Each hand-wound coil needs a cheek at both ends to keep its turns in place; design one piece that serves both ends.

Take the end face of the winding as zero. The winding is 11.7 mm across, on a steel rod 6 mm in diameter that ends at 2.4 mm. The last 0.5 mm of rod must stay free, as it is a pole or a foot. The finished coil has to pass an 11.9 mm opening. At the lower end two enamelled wires, 0.3 mm thick, leave sideways between winding and cheek. Someone will tug on them sooner or later, and that pull must not reach the turns.

The turns press outward on the cheek during winding. In use the coil reaches 73 °C and carries switched current. A robot has four coils, and we build five robots a year: 40 pieces.

A metal cheek would be a shorted turn and could cut the enamel, so this is printed in a resin that keeps its shape at 73 °C, with the winding's face on the build platform.

The flange is 11.7 mm across, the same as the winding, so it supports the outermost turns and still passes the opening. It is 1.3 mm thick. A 9.5 mm hub adds 0.5 mm, which lengthens the glued grip on the rod to 1.8 mm and leaves the rod 0.6 mm proud. The hub blends into the flange with a 0.4 mm radius, and the flange's outer edge is rounded by the same amount.

The bore is 6.2 mm, giving 0.1 mm a side for glue. A groove 0.8 mm wide and 0.4 mm deep crosses the winding's face to the rim. Both wires lie in it side by side and are glued there, so a tug ends at the cheek. At the upper end the groove stays empty.

CAD program (FreeCAD, mm):

```python
"""Shoulder. The end cheek of a coil; its face z = 0 lies on the winding."""

import FreeCAD as App
import Part
from FreeCAD import Vector

PRINTED_PLAY = 0.2
CORE_D = 6
FLANGE_D, FLANGE_T, FLANGE_EDGE_R = 11.7, 1.3, 0.4
HUB_D, HUB_H, HUB_BLEND_R = 9.5, 0.5, 0.4
LEAD_GROOVE_W, LEAD_GROOVE_DEPTH = 0.8, 0.4  # both leads are glued in it, so that a pull on them ends at the shoulder


def circles_at(shape, radius, z):
    """The circular edges of this radius at height z."""
    return [e for e in shape.Edges
            if isinstance(e.Curve, Part.Circle)
            and abs(e.Curve.Radius - radius) < 1e-4
            and abs(e.CenterOfMass.z - z) < 1e-4]


shoulder = Part.makeCylinder(FLANGE_D / 2, FLANGE_T)
shoulder = shoulder.makeFillet(FLANGE_EDGE_R, circles_at(shoulder, FLANGE_D / 2, FLANGE_T))

hub = Part.makeCylinder(HUB_D / 2, FLANGE_T + HUB_H)
shoulder = shoulder.fuse(hub).removeSplitter()
shoulder = shoulder.makeFillet(HUB_BLEND_R, circles_at(shoulder, HUB_D / 2, FLANGE_T))

bore = Part.makeCylinder((CORE_D + PRINTED_PLAY) / 2, FLANGE_T + HUB_H + 2, Vector(0, 0, -1))
shoulder = shoulder.cut(bore)

lead_groove = Part.makeBox(FLANGE_D / 2, LEAD_GROOVE_W, LEAD_GROOVE_DEPTH,
                           Vector(-FLANGE_D / 2, -LEAD_GROOVE_W / 2, 0))
shoulder = shoulder.cut(lead_groove)

result = shoulder.removeSplitter()
Part.show(result)
```
